We need the middle body of a 60 mm square servo motor, 12,000 a year, to hold the stator, carry off its heat and line up the parts at both ends. From the front joint face, a 53 mm spigot enters 5.2 mm; the stator ring, 54.08 to 54.10 mm across, lies from 16 to 43 mm; and a 54 mm spigot enters 5.2 mm from the rear joint at 60.5 mm. Both spigots carry O-rings 0.7 mm larger than themselves. M3 screws arrive at (17.3, 27.2) in front and (16.8, 26.8) behind, repeated by quarter turns, and M5 heads must pass at 24.75 mm from both centre lines. On top sit a lead hood with M2.5 screws 10 mm either side at 45 mm, a rubber-lined 8 x 4.5 mm wire passage at 53.75 mm, 4.5 mm off centre, and an M3 earth screw at 53.8 mm, 8 mm to the other side. The stator reacts 1.92 N m with the body at 100 °C.

The section is the same from end to end, so I extrude it in 6063-T6 and saw it to 60.5 mm. It needs no draft and leaves 3 mm of wall at the flats. The corners are notched to 20.2 mm from the middle for the M5 heads.

One 54 H6 bore from the rear takes both the stator and the rear spigot, which keeps them in line. The front bore is 53 mm, and the 0.5 mm step between them is the stator's stop, with a small relief so that the first sheet lies flat. The ring grips by at least 0.061 mm; 0.047 mm of that goes when the housing reaches 100 °C, and the rest holds the torque. At 180 °C the bore grows by 0.2 mm, so the ring drops in.

Each mouth has a 20 degree ramp, wider than its O-ring. The M3 threads are 8 mm deep and keep 1.3 mm of wall to the outside.

The model, in FreeCAD:

```python
"""Stator housing.

z = 0 is the front joint face; z runs to the rear, and the top is toward +y.
A size that ends in _AT, and the hood's "at", is a station: millimetres behind the motor's mounting face, which lies 9 ahead of that joint.
"""

import math
import FreeCAD as App
import Part
from FreeCAD import Vector

SIDE = 60
NOTCH, NOTCH_R, CORNER_R = 20.2, 4, 2.5  # clears the head of an M5 cap screw
HOUSING_AT = 9
BRAKE_HOUSING_AT = 69.5
HOUSING_LENGTH = BRAKE_HOUSING_AT - HOUSING_AT
FRONT_X, FRONT_Y, REAR_X, REAR_Y = 17.3, 27.2, 16.8, 26.8
FRONT_SCREWS, TIE_SCREWS = ([(x, y), (-y, x), (-x, -y), (y, -x)] for x, y in ((FRONT_X, FRONT_Y), (REAR_X, REAR_Y)))
M3 = 3
M25 = 2.5
TAP_DRILL = {2: 1.6, 2.5: 2.05, 3: 2.5, 5: 4.2}
THREAD_DEPTH, DRILL_DEPTH = 8, 9.5  # blind M3 holes
FRONT_SPIGOT_D = 53
RAMP_LENGTH, RAMP_ANGLE = 1.3, 20  # at each bore's mouth, which is 0.25 wider than the ring
RELIEF_W, RELIEF_DEPTH = 1.2, 0.2  # at the stator's shoulder, so that the first sheet lies flat
STACK_AT = 25
STATOR_D = 54
EARTH_X = 8
EARTH_Y = 18.3
POWER_HOOD = dict(at=44.5, screw_x=10, screw_y=9.5, window_x=-4.5, window_y=18.25, window_w=8, window_length=4.5)


def revolved(corners):
    """A figure of (radius, z), revolved about z."""
    points = [Vector(r, 0, z) for r, z in corners]
    face = Part.Face(Part.makePolygon(points + points[:1]))
    return face.revolve(Vector(0, 0, 0), Vector(0, 0, 1), 360)


def tapped_hole(thread, thread_depth, drill_depth):
    """A blind hole down from z = 0, with its drill point, and its thread at the major diameter."""
    d = TAP_DRILL[thread]
    return revolved([(0, 0), (thread / 2, 0), (thread / 2, -thread_depth), (d / 2, -thread_depth),
                     (d / 2, -drill_depth), (0, -drill_depth - 0.3 * d)])


def housing_body():
    """The body, with its notched corners."""
    wide = Part.makeBox(SIDE, 2 * NOTCH, HOUSING_LENGTH, Vector(-SIDE / 2, -NOTCH, 0))
    tall = Part.makeBox(2 * NOTCH, SIDE, HOUSING_LENGTH, Vector(-NOTCH, -SIDE / 2, 0))
    body = wide.fuse(tall).removeSplitter()
    for radius, inner in ((NOTCH_R, True), (CORNER_R, False)):
        edges = []
        for e in body.Edges:
            c = e.CenterOfMass
            upright = isinstance(e.Curve, Part.Line) and e.BoundBox.ZLength > HOUSING_LENGTH - 0.01
            x, y = abs(c.x), abs(c.y)
            if inner:
                at_corner = abs(x - NOTCH) < 0.01 and abs(y - NOTCH) < 0.01
            else:
                at_corner = abs(max(x, y) - SIDE / 2) < 0.01 and abs(min(x, y) - NOTCH) < 0.01
            if upright and at_corner:
                edges.append(e)
        body = body.makeFillet(radius, edges)
    return body


def spigot_bore_contour(d, mouth, floor):
    """From the mouth of a bore, down the ramp that squeezes the O-ring, to its floor."""
    way = math.copysign(1, floor - mouth)
    return [(d / 2 + RAMP_LENGTH * math.tan(math.radians(RAMP_ANGLE)), mouth), (d / 2, mouth + way * RAMP_LENGTH), (d / 2, floor)]


def bore_cut(contour):
    return revolved([(0, contour[0][1]), *contour, (0, contour[-1][1])])


SHOULDER = STACK_AT - HOUSING_AT
HOUSING_BORE = [*spigot_bore_contour(STATOR_D, HOUSING_LENGTH, SHOULDER + RELIEF_W), (STATOR_D / 2 + RELIEF_DEPTH, SHOULDER + RELIEF_W / 2),
                (STATOR_D / 2 + RELIEF_DEPTH, SHOULDER), *spigot_bore_contour(FRONT_SPIGOT_D, 0, SHOULDER)[::-1]]
EARTH_HOLE = (EARTH_X, POWER_HOOD["at"] + EARTH_Y - HOUSING_AT)


def on_top(x, y):
    """A point on the housing's top, as one looks down on it; y runs to the rear, and x toward -x."""
    return Vector(-x, SIDE / 2, y)


def top_hole(d, x, y):
    return Part.makeCylinder(d / 2, SIDE / 4, on_top(x, y), Vector(0, -1, 0))


def hood_screws(hood, origin):
    """On the top of the housing that begins at that station: across, and along it."""
    return [(side * hood["screw_x"], hood["at"] + hood["screw_y"] - origin) for side in (-1, 1)]


def hood_window(hood, origin):
    """The way for the wires through the housing's top."""
    x, y = hood["window_x"], hood["at"] + hood["window_y"] - origin
    r = hood["window_length"] / 2
    end = hood["window_w"] / 2
    a = end - r
    edges = [
        Part.LineSegment(on_top(x - a, y - r), on_top(x + a, y - r)).toShape(),
        Part.Arc(on_top(x + a, y - r), on_top(x + end, y), on_top(x + a, y + r)).toShape(),
        Part.LineSegment(on_top(x + a, y + r), on_top(x - a, y + r)).toShape(),
        Part.Arc(on_top(x - a, y + r), on_top(x - end, y), on_top(x - a, y - r)).toShape(),
    ]
    return Part.Face(Part.Wire(edges)).extrude(Vector(0, -SIDE / 4, 0))


housing = housing_body().cut(bore_cut(HOUSING_BORE))

rear_hole = tapped_hole(M3, THREAD_DEPTH, DRILL_DEPTH)
front_hole = rear_hole.rotated(Vector(0, 0, 0), Vector(1, 0, 0), 180)
holes = [front_hole.translated(Vector(x, y, 0)) for x, y in FRONT_SCREWS]
holes += [rear_hole.translated(Vector(x, y, HOUSING_LENGTH)) for x, y in TIE_SCREWS]
holes.append(hood_window(POWER_HOOD, HOUSING_AT))
holes += [top_hole(M25, x, y) for x, y in hood_screws(POWER_HOOD, HOUSING_AT)]
holes.append(top_hole(M3, *EARTH_HOLE))
housing = housing.cut(holes)

result = housing
Part.show(result)
```
